Totes and cartons, 400 mm wide, slide across a vehicle's deck in lanes. A raised guide is needed along the front edge of each lane. Dimensions are from the vehicle's middle and from the centreline between two lanes.

- Guiding face 50 mm from the centreline. A mirrored guide stands back to back with it, so nothing may cross the centreline.
- Loads may arrive up to 40 mm off line, from either end. The vehicle is 800 mm wide; stay inside that.
- It rests on two posts, 75.6 mm above the deck, 325 mm each side of the middle and 14 mm from the centreline, with M5 threads on top.
- Four photocells stand behind it, their eyes 19 mm above the deck. Two, at ±200 mm, look straight into the lane. Two look out at ±357 mm, 25.6 mm from the centreline, turned 24.5° toward the lane's ends.
- Cartons rub along it all day.
- 75 a year.

Rubbing would wear paint away, so I take bare stainless 304, 1.5 mm thick, laser cut and folded.

The guide is a flat top with a skirt folded down along the lane. It is 792 mm long. The middle 606 mm is straight; over the last 93 mm at each end the face runs back by about 42 mm, which catches a load that arrives 40 mm off line. The slope is 24.5°, so the outer photocells look squarely through it.

Where each slope joins the straight face, skirts no longer than their bends would leave a slot 2.8 mm wide, with the straight skirt's raw edge 0.6 mm proud, where it can snag an arriving carton. So both skirts run 1 mm further at each of these two corners, below the bend. That leaves a groove 0.8 mm wide at the face and 0.2 mm at the back, which is welded full and ground flush; the model shows it without the weld. A notch 3 mm high stays open in the bend above, as relief for folding, and is deburred; a carton's wall bears on the ground corner and passes it. The mirrored guide needs the same at its corners.

The back is left open. A full divider in one piece would close to a narrow tip, and no punch could get inside to fold it; two halves back to back avoid that.

The skirt ends 0.5 mm above the deck, so the guide rests on its posts and not on its edge. Four 11.5 mm windows clear the photocells' eyes, and two 5.5 mm holes take the M5 screws.

The model, in CadQuery:

```python
"""Front guide, drawn upside down: z runs down from the top face, and y from the centreline into the lane. The origin is at the vehicle's middle."""

import math
import cadquery as cq

T_THIN = 1.52
T_COVER = 1.9
CLEAR = {3: 3.4, 4: 4.5, 5: 5.5, 6: 6.6, 8: 9, 10: 11}
SEAM = 0.5
DECK_Z = 812
CHEEK_H = 127
CHEEK_TOP = DECK_Z + CHEEK_H
GUIDE_W, GUIDE_TOP, GUIDE_L, GUIDE_TAPER, GUIDE_TIP = 100, 1018, 792, 93, 12
POST_X = 325
POST_OFFSET = 14
DECK_TOP = CHEEK_TOP + T_COVER
CELL_X = 200
CELL_EYE = 19
GAP_EYE_X = 357  # an outer photocell looks out through each lead-in, slantwise over the lane's end
UP = (0, 0, 1)
SIDES = (-1, 1)


def flange(a, b, depth, t, wings=(0, 0)):
    """Folds a flange up from the edge a to b of a sheet that lies left of it. Wings carry the leg on past the bend, to close a corner."""
    r = t
    along = (b - a).normalized()
    out = along.cross(cq.Vector(*UP))
    length = (b - a).Length
    fold = (
        cq.Workplane(cq.Plane(a, out, along * -1))
        .moveTo(-1, 0)
        .lineTo(0, 0)
        .tangentArcPoint((r + t, r + t), relative=False)
        .lineTo(r + t, depth)
        .lineTo(r, depth)
        .lineTo(r, r + t)
        .tangentArcPoint((0, t), relative=False)
        .lineTo(-1, t)
        .close()
        .extrude(-length)
    )
    if any(wings):
        leg = (
            cq.Workplane(cq.Plane(a - along * wings[0], out, along * -1))
            .polyline([(r, r + t), (r + t, r + t), (r + t, depth), (r, depth)])
            .close()
            .extrude(-(length + sum(wings)))
        )
        fold = fold.union(leg)
    return fold


def drill(point, way, d):
    """Cutter for a hole through one thin wall."""
    return cq.Workplane(cq.Plane(point, normal=way)).circle(d / 2).extrude(2 * T_THIN, both=True)


GUIDE_LEAD = math.atan2((GUIDE_W - GUIDE_TIP) / 2 - T_THIN, GUIDE_TAPER)
GAP_EYE_Y = GUIDE_TIP / 2 - T_THIN + (GUIDE_L / 2 - GAP_EYE_X) * math.tan(GUIDE_LEAD) + 2 * T_THIN / math.cos(GUIDE_LEAD)
EYE_Z = GUIDE_TOP - DECK_TOP - CELL_EYE
LOAD_EYES = [((s * CELL_X, GUIDE_W / 2, EYE_Z), (0, 1, 0)) for s in SIDES]
GAP_EYES = [((s * GAP_EYE_X, GAP_EYE_Y, EYE_Z), (s * math.sin(GUIDE_LEAD), math.cos(GUIDE_LEAD), 0)) for s in SIDES]
eyes = LOAD_EYES + GAP_EYES

x, y, depth = GUIDE_L / 2, GUIDE_W / 2 - 2 * T_THIN, GUIDE_TOP - DECK_TOP - SEAM
edge = [(x, GUIDE_TIP / 2 - T_THIN), (x - GUIDE_TAPER, y), (GUIDE_TAPER - x, y), (-x, GUIDE_TIP / 2 - T_THIN)]

# A divider is two guides back to back, as no punch reaches into a closed tip
part = cq.Workplane("XY").polyline(edge + [(-x, 0), (x, 0)]).close().extrude(T_THIN)

# The wings leave a narrow groove at each lead-in's corner, which is welded full and ground flush
for start, end, wings in zip(edge, edge[1:], [(0, 1), (1, 1), (1, 0)]):
    a, b = cq.Vector(*start, 0), cq.Vector(*end, 0)
    relief = (b - a).normalized() * (T_THIN / 2)
    part = part.union(flange(a + relief, b - relief, depth, T_THIN, wings))

for s in SIDES:
    part = part.cut(drill((s * POST_X, POST_OFFSET, 0), UP, CLEAR[5]))
for point, way in eyes:
    part = part.cut(drill(point, way, 11.5))

result = part
```
